A latch that holds up a stack of microplates swings on this pin inside a plastic housing.
- The latch has two lugs with 3.1 mm holes. Their outer ends lie 29.8 mm either side of the middle.
- The housing's walls have 3.1 mm holes too. Their inner faces lie 31.05 mm from the middle, their outer faces 33.25 mm, and nothing may stand out of them.
- The pin is pushed in from one side through wall and latch. It must then stay put, yet come out again for service.
- While assembling, the space between latch and wall can be reached from the housing's open back.
- The latch swings up to 19 degrees; the pin sees up to 20 N across it.
- Water and 70% ethanol, no oil.
- Quantity: 600 a year.

A plain 3 mm pin slips through all four holes with 0.1 mm of play, so nothing needs pressing and the latch moves freely. The load is slight: 20 N shared by two ends puts about 2.4 MPa of shear on the 4.2 mm² left in each clip groove. The material is 303 stainless, turned and passivated.

Heads or clips outside the walls would stand out, so the pin is held from within. Two grooves, 2.3 mm in diameter and 0.65 mm wide, take standard E-clips in the 1.25 mm spaces between latch and wall. They start 30.05 mm from the middle, which leaves the latch 0.25 mm of end play at each side. The clips come off from the housing's open back.

The pin is 65.4 mm long, so when centred it ends 0.55 mm inside the walls' outer faces. It can slide 0.4 mm either way before a clip, 0.6 mm thick, meets the wall; the leading end then stays 0.15 mm inside, and the other still reaches 1.25 mm into its wall. A pin of 66.4 mm would fill both walls when centred, but after the same slide one end would stand out by 0.35 mm, which the housing doesn't allow. Chamfers of 0.3 mm lead it through the holes.

The part in build123d (millimetres):

```python
"""Pawl pin."""

from build123d import *

AXLE_D = 3
AXLE_L = 65.4
GROOVE_Y = 30.05
GROOVE_D = 2.3
GROOVE_W = 0.65
UP = (Align.CENTER, Align.CENTER, Align.MIN)

with BuildPart() as pin:
    Cylinder(AXLE_D / 2, AXLE_L)
    chamfer(pin.edges().filter_by(GeomType.CIRCLE), 0.3)
    with Locations((0, 0, GROOVE_Y), (0, 0, -GROOVE_Y - GROOVE_W)):
        Cylinder(AXLE_D, GROOVE_W, align=UP, mode=Mode.SUBTRACT)
        Cylinder(GROOVE_D / 2, GROOVE_W, align=UP)

result = pin.part
```
